Behind a robot's forearm, the leads of three wrist motors arrive from one side and turn into a tube on the roll axis. They need a housing. Origin on the roll axis, x forward, y left, z up, in mm.

- Above: a plate with its underside at z 82, with M4 threads at x −56 and 6, y ±85.
- In front: a flat lid at x 22. On it sit the tube's mouth, 48 across and 17 proud, its 80 wide fixing ears, and a grease plug at z 52. All must stay open to the inside.
- Below: a motor, its top at z −54.
- Stay within x −114 and y ±135.
- Conduit gland: M32 × 1.5, entering from the right at x −22, z 22.
- One motor's two leads, 7 and 5 across, leave downward at x −46, y 44 through a grommet for a 20 hole.
- Splashes, chips, brisk motion. 200 a year.

The leads need a roomy, smooth turn, and the gland needs a thick threaded wall. A cast tub gives both in one piece. It is A356, sand-cast rim up round one core, with 4.5 mm walls.

The tub is 150 mm wide at the top and reaches down to z −50, 4 mm above the motor. Its rear corners have a radius of 55 mm and its bottom edge 36 mm, so the leads lie against curves. The sides lean 3° for the mould.

In front, a 96 by 96 mm window clears the 80 mm ears and the grease plug. The rim's front edge stands 1.7 mm off the lid, and the wall under it 2 mm at the top and nearly 5 mm at the bottom, so it shields from splashes but doesn't seal. The front stays as cast. A sand casting can vary by 0.7 mm, and the screws have 0.25 mm of play in their holes, so with a gap of only 0.7 mm the cover could foul the lid. With 1.7 mm, about 0.7 mm is left.

A 6 mm rim takes four M4 screws. The gland gets a thickened pad with 8 to 9 mm of thread, and the outlet a boss for its grommet. Only the rim and the gland's seat are milled.

The part in CadQuery (millimetres):

```python
"""Cable cover."""

import math
import cadquery as cq

DRAFT, STOCK, PRINT = 1.2, 3, 30  # castings: degrees, machining stock, length of a core print

MOTOR_4_OUT = 22
GLAND = 32
BOX_PAD = 82
# The front stays as cast, and stands off the lid by more than a sand casting varies
DUCT_FRONT, DUCT_BACK, DUCT_HALF, DUCT_LOW, DUCT_WALL, DUCT_RIM = MOTOR_4_OUT - 2, -107, 75, 50, 4.5, 6
DUCT_PLAN, DUCT_KEEL, DUCT_WINDOW = 55, 36, (96, 96)  # the radii of its rear corners and of its bottom edge
DUCT_SPOTS = tuple((x, y) for x in (-56, 6) for y in (-DUCT_HALF - 10, DUCT_HALF + 10))
DUCT_SCREWS = 4.5  # clearance for M4
DUCT_INLET = (-22, -DUCT_HALF - 1, 22)
DUCT_OUTLET = (-46, 44, -DUCT_LOW - 1)  # for the leads of the motor below


def duct_plan(inset, front):
    back, side = DUCT_BACK + inset, DUCT_HALF - inset
    return (
        cq.Sketch()
        .polygon([(front, -side), (front, side), (back, side), (back, -side), (front, -side)])
        .vertices("<X")
        .fillet(DUCT_PLAN - inset)
        .reset()
    )


def duct_tub(wall, top):
    """Its skin, or with a wall the room inside. The sides lean in, and the front, which stands just clear of the lid, has only its draft."""
    lean, ahead = 3, DUCT_FRONT + 40
    inset = wall - (top - BOX_PAD) * math.tan(math.radians(lean))
    front = cq.Plane(
        origin=(DUCT_FRONT - wall, 0, BOX_PAD),
        xDir=(0, 1, 0),
        normal=(1, 0, -math.tan(math.radians(DRAFT))),
    )
    return (
        cq.Workplane("XY", origin=(0, 0, top))
        .placeSketch(duct_plan(inset, ahead))
        .extrude(wall - DUCT_LOW - top, taper=lean)
        .faces("<Z")
        .edges("not >X")
        .fillet(DUCT_KEEL - wall)
        .cut(cq.Workplane(front).rect(500, 500).extrude(100))
        .faces(">X")
        .edges("not >Z")
        .fillet(8 - wall)
    )


def duct_outside():
    front, back, side = DUCT_FRONT + 0.5, DUCT_BACK - 5, DUCT_HALF + 18
    rim_plan = (
        cq.Sketch()
        .polygon([(front, -side), (front, side), (back, side), (back, -side), (front, -side)])
        .vertices(">X")
        .fillet(8)
        .reset()
        .vertices("<X")
        .fillet(DUCT_PLAN + 10)
        .reset()
    )
    rim = (
        cq.Workplane("XY", origin=(0, 0, BOX_PAD + STOCK))
        .placeSketch(rim_plan)
        .extrude(-DUCT_RIM - STOCK, taper=3)
    )
    # the pad of the gland, which runs up to the rim, and the boss of the outlet
    x, y, z = DUCT_INLET
    pad_plane = cq.Plane(
        origin=(x, y + 0.5 - STOCK, z),
        xDir=(1, 0, 0),
        normal=(0, -1, -math.tan(math.radians(DRAFT))),
    )
    pad_top = BOX_PAD - 2 - z
    pad_outline = (
        cq.Sketch()
        .polygon([(-21, -21), (21, -21), (23, pad_top), (-23, pad_top), (-21, -21)])
        .vertices("<Y")
        .fillet(20)
        .reset()
    )
    pad = cq.Workplane(pad_plane).placeSketch(pad_outline).extrude(-12)
    boss = (
        cq.Workplane("XZ", origin=DUCT_OUTLET)
        .polyline([(0, 0), (14, 0), (16, 24), (0, 24)])
        .close()
        .revolve(360, (0, 0), (0, 1))
        .faces("<Z")
        .edges()
        .fillet(2)
    )
    return duct_tub(0, BOX_PAD).union(rim).union(pad).union(boss)


def duct_core():
    window = (
        cq.Workplane("YZ", origin=(DUCT_FRONT, 0, 12))
        .placeSketch(cq.Sketch().rect(*DUCT_WINDOW).vertices().fillet(22).reset())
        .extrude(-16)
    )
    return duct_tub(DUCT_WALL, BOX_PAD + PRINT).union(window)


duct = duct_outside().cut(duct_core())

# the top is milled right across
duct = duct.cut(cq.Workplane("XY", origin=(0, 0, BOX_PAD)).rect(500, 500).extrude(50))

# screws
duct = (
    duct.copyWorkplane(cq.Workplane("XY", origin=(0, 0, BOX_PAD - DUCT_RIM)))
    .pushPoints(DUCT_SPOTS)
    .circle(DUCT_SCREWS / 2)
    .cutBlind(DUCT_RIM)
)

# inlet, with a seat for the gland
duct = duct.copyWorkplane(
    cq.Workplane("XZ", origin=(DUCT_INLET[0], DUCT_INLET[1] - STOCK, DUCT_INLET[2]))
).cboreHole(GLAND, GLAND + 6, STOCK, depth=STOCK + 10)

# outlet
duct = duct.copyWorkplane(cq.Workplane("XY", origin=DUCT_OUTLET)).circle(20 / 2).cutBlind(18)

result = duct
```
